Top half of a resin-filled input box, IP65, 500 a year. Datum: middle of the box's floor, y lengthwise.

- Seam at z = 16: 30 × 116 mm, −y end set back 2 mm at 45° from x = 5.5. The base's tongue is 0.9 × 1 mm, 1.1 mm in. Keep clear of M3 heads at ±(11.5, 54.5).
- Board, 1.6 mm, top at z = 15. Screws 2.2 × 9.5: (−9, −31.5), (9, −4.5), (9, 31.5). Locating hole 2.1 mm at (−9, 5), slot at (3.5, −52).
- Twelve 9 mm knurled sleeves, within 0.3 mm: eight alternating x = +7, −7 from y = −31.5 in 9 mm steps; four at (±7, ±45.5). Seats z = 26.5, but 28 at y = +45.5.
- 2 mm light pipes: x = 0 beside each of the eight; (6 and 10, −38.5); (0, 42.5/46.5/50.5).
- Tags 10 × 4.5 mm: x = ±8 opposite each of the eight; (−8, −37.5).

All the holes point one way, so an injection mould's core can carry a pin for each, and their positions repeat from box to box. Glass-filled nylon keeps the roof stiff while twelve sleeves are pressed into it.

The roof is 2.5 mm thick, against 2 mm for the walls, to give the knurls something to bite. From y = 38 on it steps up by 1.5 mm for the two higher sleeves. The tags lie in recesses 0.6 mm deep.

The board hangs from three bosses, 4.6 mm across with 1.8 mm pilot holes, which set its height. Two 2 mm pegs set its place, one in the round hole and one in the slot, so that the slot takes up any error in length. Their posts stop 0.3 mm above the board and so can't tilt it.

The lower edge is rebated 1.1 mm high, with 0.1 mm of play round the tongue for glue. Two corners are scooped out to a 3.1 mm radius for the M3 heads. Walls and bosses have 1° of draft.

CAD program (CadQuery, mm):

```python
"""Box cover."""

from math import radians, tan
import cadquery as cq

EDGE = 0.3  # broken edges and mouths
BOX_W, BOX_L, BOX_SEAM, BOX_H, BOX_R, BOX_EDGE_R, BOX_DRAFT = 30, 116, 16, 26.5, 1.5, 0.8, 1
BOX_WALL, BOX_ROOF, INSIDE_R, TONGUE_W, TONGUE_H, TONGUE_PLAY = 2, 2.5, 0.5, 0.9, 1, 0.1
LUG_INSET, SCOOP_R, BUS_STEP_Y, BUS_STEP_H = 3.5, 3.1, 38, 1.5
JOG_X, JOG = 5.5, 2  # the front end steps back on its right, at 45 degrees
SOCKET_X, SOCKET_PITCH, END_SOCKET_Y = 7, 18, 45.5
SLEEVE_D = 9
TAG_L = 10
TAG_W = 4.5
TAG_X = 8
TAG_SINK = 0.6
NAME_TAG_Y = -37.5
PIPE_D = 2
PIPE_PITCH = 4
SUPPLY_LAMP_AT = (6, -38.5)
BOARD_TOP = 15
BOARD_SCREWS = ((-9, -31.5), (9, -4.5), (9, 31.5))
BOSS_D = 4.6
BOSS_PILOT = 1.8
BOSS_PILOT_L = 8.8
PIN_DRAFT = 0.6
PEGS = ((-9, 5), (3.5, -52))  # they set the board to the sleeves, the first in a round hole and the second in a slot
PEG_D = 2
PEG_L = 2.4
PEG_POST_D = 3
PEG_POST_GAP = 0.3
LUGS = [(s * (BOX_W / 2 - LUG_INSET), s * (BOX_L / 2 - LUG_INSET)) for s in (-1, 1)]
INPUTS = [(SOCKET_X * (-1) ** k, (k - 3.5) * SOCKET_PITCH / 2) for k in range(8)]
SUPPLY_IN, SUPPLY_OUT = (-SOCKET_X, -END_SOCKET_Y), (SOCKET_X, -END_SOCKET_Y)
BUS_IN, BUS_OUT = (-SOCKET_X, END_SOCKET_Y), (SOCKET_X, END_SOCKET_Y)
TAGS = [*[(-x / SOCKET_X * TAG_X, y) for x, y in INPUTS], (-TAG_X, NAME_TAG_Y)]
INPUT_LAMPS = [(0, y) for _, y in INPUTS]
SUPPLY_LAMPS = [(SUPPLY_LAMP_AT[0] + k * PIPE_PITCH, SUPPLY_LAMP_AT[1]) for k in (0, 1)]
BUS_LAMPS = [(0, END_SOCKET_Y + k * PIPE_PITCH + 1) for k in (-1, 0, 1)]


def box_outline(inset=0):
    """The box in plan at the seam, set in by inset; two corners are scooped out for the fixing screws."""
    right, back = BOX_W / 2 - inset, BOX_L / 2 - inset
    x, y = JOG_X - inset * tan(radians(45 / 2)), inset - BOX_L / 2
    (front_x, front_y), (back_x, back_y) = LUGS
    scoop = SCOOP_R + inset
    corner = max(BOX_R - inset, BOX_R / 2)
    # each corner with its radius
    corners = [
        (front_x + scoop, y, corner),
        (x, y, corner),
        (x + JOG, y + JOG, BOX_R + inset),
        (right, y + JOG, corner),
        (right, back_y - scoop, corner),
        (back_x - scoop, back_y - scoop, scoop),
        (back_x - scoop, back, corner),
        (-right, back, corner),
        (-right, front_y + scoop, corner),
        (front_x + scoop, front_y + scoop, scoop),
    ]
    points = [(px, py) for px, py, _ in corners]
    outline = cq.Sketch().polygon([*points, points[0]])
    for px, py, radius in corners:
        outline = outline.vertices(cq.selectors.NearestToPointSelector((px, py, 0))).fillet(radius).reset()
    return outline


def drafted_block(inset, top, radius):
    return (
        cq.Workplane("XY", origin=(0, 0, BOX_SEAM))
        .placeSketch(box_outline(inset))
        .extrude(top - BOX_SEAM, taper=BOX_DRAFT)
        .faces(">Z")
        .edges()
        .fillet(radius)
    )


def stepped_block(inset, top, step_y, radius):
    """The cover's drafted shape up to top, and BUS_STEP_H higher behind step_y."""
    front = (
        cq.Workplane("XY")
        .box(BOX_W, BOX_L, BOX_H, centered=(True, False, False))
        .translate((0, step_y - BOX_L, top - 2 * radius))
    )
    return drafted_block(inset, top + BUS_STEP_H, radius).cut(front).union(drafted_block(inset, top, radius))


def cover_form():
    """The cover's outside as a solid, with the recesses for the tags."""
    tags = cq.Workplane("XY", origin=(0, 0, BOX_H)).pushPoints(TAGS).rect(TAG_L, TAG_W).extrude(-TAG_SINK)
    return stepped_block(0, BOX_H, BUS_STEP_Y, BOX_EDGE_R).cut(tags)


def cover_room():
    return stepped_block(BOX_WALL, BOX_H - BOX_ROOF, BUS_STEP_Y + BOX_WALL, INSIDE_R)


def cones(points, z, bottom_r, top_r, height):
    """Upright cones that stand on z at the points."""
    return (
        cq.Workplane("XY", origin=(0, 0, z))
        .pushPoints(points)
        .eachpoint(cq.Solid.makeCone(bottom_r, top_r, height), True)
    )


ceiling = BOX_H - BOX_ROOF
tongue_room = (
    cq.Workplane("XY", origin=(0, 0, BOX_SEAM))
    .placeSketch(box_outline(BOX_WALL - TONGUE_W - TONGUE_PLAY))
    .extrude(TONGUE_H + TONGUE_PLAY)
)
cover = cover_form().cut(cover_room()).cut(tongue_room)

boss_r = BOSS_D / 2
boss_top_r = boss_r + (ceiling - BOARD_TOP) * tan(radians(BOX_DRAFT))
taper = BOSS_PILOT_L / 2 * tan(radians(PIN_DRAFT))
cover = cover.union(cones(BOARD_SCREWS, BOARD_TOP, boss_r, boss_top_r, ceiling - BOARD_TOP))
cover = cover.cut(cones(BOARD_SCREWS, BOARD_TOP, BOSS_PILOT / 2 + taper, BOSS_PILOT / 2 - taper, BOSS_PILOT_L))

post = BOARD_TOP + PEG_POST_GAP
post_top_r = PEG_POST_D / 2 + (ceiling - post) * tan(radians(BOX_DRAFT))
pegs = cq.Workplane("XY", origin=(0, 0, post)).pushPoints(PEGS).circle(PEG_D / 2).extrude(-PEG_L)
cover = cover.union(cones(PEGS, post, PEG_POST_D / 2, post_top_r, ceiling - post)).union(pegs)
cover = cover.faces("<Z").edges().chamfer(EDGE)
cover = (
    cover.edges("%CIRCLE")
    .filter(lambda e: abs(e.Center().z - ceiling) < 0.001 and e.IsClosed())
    .fillet(INSIDE_R)
)

holes = (
    cq.Workplane("XY")
    .pushPoints([*INPUTS, SUPPLY_IN, SUPPLY_OUT, BUS_IN, BUS_OUT])
    .circle(SLEEVE_D / 2)
    .pushPoints([*INPUT_LAMPS, *SUPPLY_LAMPS, *BUS_LAMPS])
    .circle(PIPE_D / 2)
    .extrude(2 * BOX_H)
)
result = cover.cut(holes)
```
